This plate closes the underside of a small camera quadcopter and clamps four 5 mm thick arms that lie on it along the diagonals; 300 are needed a year. From its centre, with the nose toward +y, M3 screws pass at 13 mm along each diagonal, at x ±24.6, y ±22 mm, and at x ±13, y 57 mm, while a key must reach four more screws at x and y ±15.25 mm from below. Two upright camera plates, 2 mm thick, stand in it by tabs 4 mm long centred at x ±12, y 41.5 mm, a receiver of 18 x 11 mm is taped on at y 31 mm, and a hard landing on one corner pulls about 600 N through one inner screw.

The plate ties screws together and carries little bending, because each arm presses on it right beside its inner screw. I rout it from 2 mm 7075-T6 and anodise it. Under a 5.7 mm screw head, 600 N on about 18 mm² is 33 MPa, which is low for this alloy.

Screw holes are 3.1 mm, close enough to set the arms on their screws; the same size lets a key through to the four stack screws. The camera plates' slots are 2.15 x 4.06 mm. They leave more play across the tab, where sheet thickness varies, than along it. Small circles at the corners clear the cutter's radius, and a 0.3 mm lead-in helps the tabs enter.

Windows take out metal between the screws. The pair beside the receiver starts 9.5 mm from the centreline, so its tape, 9 mm to each side, lies on solid plate. Rounded ears carry the outer screws.

The model, in FreeCAD:

```python
"""Bottom plate."""

import math
import FreeCAD as App
import Part
from FreeCAD import Vector

ARM_ANGLE = 45
TOP_T = 3
CAMERA_PLATE_T = 2
BOTTOM_T = 2
POST_X, POST_Y = 24.6, 22
NOSE_POST_X, NOSE_POST_Y = 13, 57
M3_CLOSE = 3.1
LEAD_IN = 0.3
ROOT_SCREW_R = 13  # the arm's inner screw
STACK_PITCH = 30.5  # the 30.5 x 30.5 M3 flight-stack pattern
DECK_HOLE_D = 10
TAB_X = 12
TAB_Y = 41.5
TAB_L = 4
TAB_PLAY = 0.06
SHEET_PLAY = 0.15  # across a mortise, where the tab is as thick as its sheet comes
DOGBONE_D = 1.2
EAR_R, NOSE_EAR_R = 6.3, 4.3
WAIST = [(POST_X, -POST_Y, EAR_R), (25, -7, -6), (25, 7, -6), (POST_X, POST_Y, EAR_R)]
NOSE = [(NOSE_POST_X, NOSE_POST_Y, NOSE_EAR_R), (5.8, 65.3, -4), (0, 64, 1.5)]
BOTTOM_EDGE = [(9, -29, -8), *WAIST, (23.5, 33.5, -5), (13.5, 44, 5), *NOSE]
BOTTOM_WINDOW = [(5.5, 40.5, 2), (5.5, 53, 2), (0, 56, 2)]
END_WINDOW = [(0, 10.5, 2), (5, 15.5, 2)]  # between two arms, at the front and the rear
SIDE_WINDOW = [(10.3, 0, 1.8), (13.7, -3.4, 1.8)]
DECK_WINDOW = [(11.5, 22.5, 2), (13.5, 24, 2), (13.5, 30.5, 2), (11.5, 30.5, 2)]
ROTORS = [("front right", ARM_ANGLE, 1, 26), ("front left", 180 - ARM_ANGLE, -1, 30.5), ("rear left", 180 + ARM_ANGLE, 1, 90), ("rear right", -ARM_ANGLE, -1, 96.5)]


def both(x, y):
    return [(x, y), (-x, y)]


def corners(x, y):
    return [(x, y), (-x, y), (-x, -y), (x, -y)]


def polar(r, angle):
    return r * math.cos(math.radians(angle)), r * math.sin(math.radians(angle))


POSTS = corners(POST_X, POST_Y)
NOSE_POSTS = both(NOSE_POST_X, NOSE_POST_Y)
ROOT_SCREWS = [polar(ROOT_SCREW_R, angle) for _, angle, _, _ in ROTORS]
STACK_SCREWS = corners(STACK_PITCH / 2, STACK_PITCH / 2)
MORTISES = both(TAB_X, TAB_Y)
MORTISE_W, MORTISE_L = CAMERA_PLATE_T + SHEET_PLAY, TAB_L + TAB_PLAY


def about_y(half):
    """A whole outline from its right half."""
    return half + [(-x, y, r) for x, y, r in reversed(half) if x]


def about_x(half):
    """A whole outline from its lower half."""
    return half + [(x, -y, r) for x, y, r in reversed(half) if y]


def pair(circles):
    """An outline and its mirror image in the y axis."""
    return [circles, [(-x, y, r) for x, y, r in reversed(circles)]]


def belt_arcs(circles, grow=0):
    """The arcs (centre, radius, first angle, sweep) of a belt round the circles, moved outward by grow; straights join them."""
    headings = [math.atan2(b[1] - a[1], b[0] - a[0]) - math.asin((b[2] - a[2]) / math.dist(a[:2], b[:2])) for a, b in zip(circles, circles[1:] + circles[:1])]
    arcs = []
    for k, (x, y, r) in enumerate(circles):
        side = math.copysign(1, r)
        sweep = side * (side * (headings[k] - headings[k - 1]) % math.tau)
        arcs.append(((x, y), abs(r) + side * grow, math.degrees(headings[k - 1]) - side * 90, math.degrees(sweep)))
    return arcs


def belt(circles, grow=0):
    """The face inside such a belt."""
    spots = [[Vector(*centre, 0) + Vector(*polar(r, first + part * sweep), 0) for part in (0, 0.5, 1)] for centre, r, first, sweep in belt_arcs(circles, grow)]
    edges = []
    for arc, following in zip(spots, spots[1:] + spots[:1]):
        edges += [Part.Arc(*arc).toShape(), Part.LineSegment(arc[2], following[0]).toShape()]
    return Part.Face(Part.Wire(edges))


def end_windows():
    front = about_y(END_WINDOW)
    return [front, [(-x, -y, r) for x, y, r in front]]


def bottom_windows():
    return [about_y(BOTTOM_WINDOW), *end_windows(), *pair(about_x(SIDE_WINDOW)), *pair(DECK_WINDOW)]


def rectangle(width, length, z):
    points = [Vector(x, y, z) for x, y in corners(width / 2, length / 2)]
    return Part.makePolygon(points + points[:1])


def mortise():
    """What a tab needs of a plate; its mouth, with a lead-in, is at z = 0."""
    slot = Part.makeBox(MORTISE_W, MORTISE_L, TOP_T, Vector(-MORTISE_W / 2, -MORTISE_L / 2, 0))
    dogbones = [Part.makeCylinder(DOGBONE_D / 2, TOP_T, Vector(x, y, 0)) for x, y in corners(MORTISE_W / 2, MORTISE_L / 2)]
    mouth = rectangle(MORTISE_W + 2 * LEAD_IN, MORTISE_L + 2 * LEAD_IN, 0)
    lead_in = Part.makeLoft([mouth, rectangle(MORTISE_W, MORTISE_L, LEAD_IN)], True, True)
    return slot.multiFuse([*dogbones, lead_in]).removeSplitter()


plate = belt(about_y(BOTTOM_EDGE)).extrude(Vector(0, 0, BOTTOM_T))
for window in bottom_windows():
    plate = plate.cut(belt(window).extrude(Vector(0, 0, BOTTOM_T)))
plate = plate.cut(Part.makeCylinder(DECK_HOLE_D / 2, BOTTOM_T))
for x, y in [*POSTS, *NOSE_POSTS, *ROOT_SCREWS, *STACK_SCREWS]:
    plate = plate.cut(Part.makeCylinder(M3_CLOSE / 2, BOTTOM_T, Vector(x, y, 0)))
for x, y in MORTISES:
    place = App.Placement(Vector(x, y, BOTTOM_T), App.Rotation(Vector(1, 0, 0), 180))
    plate = plate.cut(mortise().transformed(place.toMatrix()))

result = plate.removeSplitter()
Part.show(result)
```
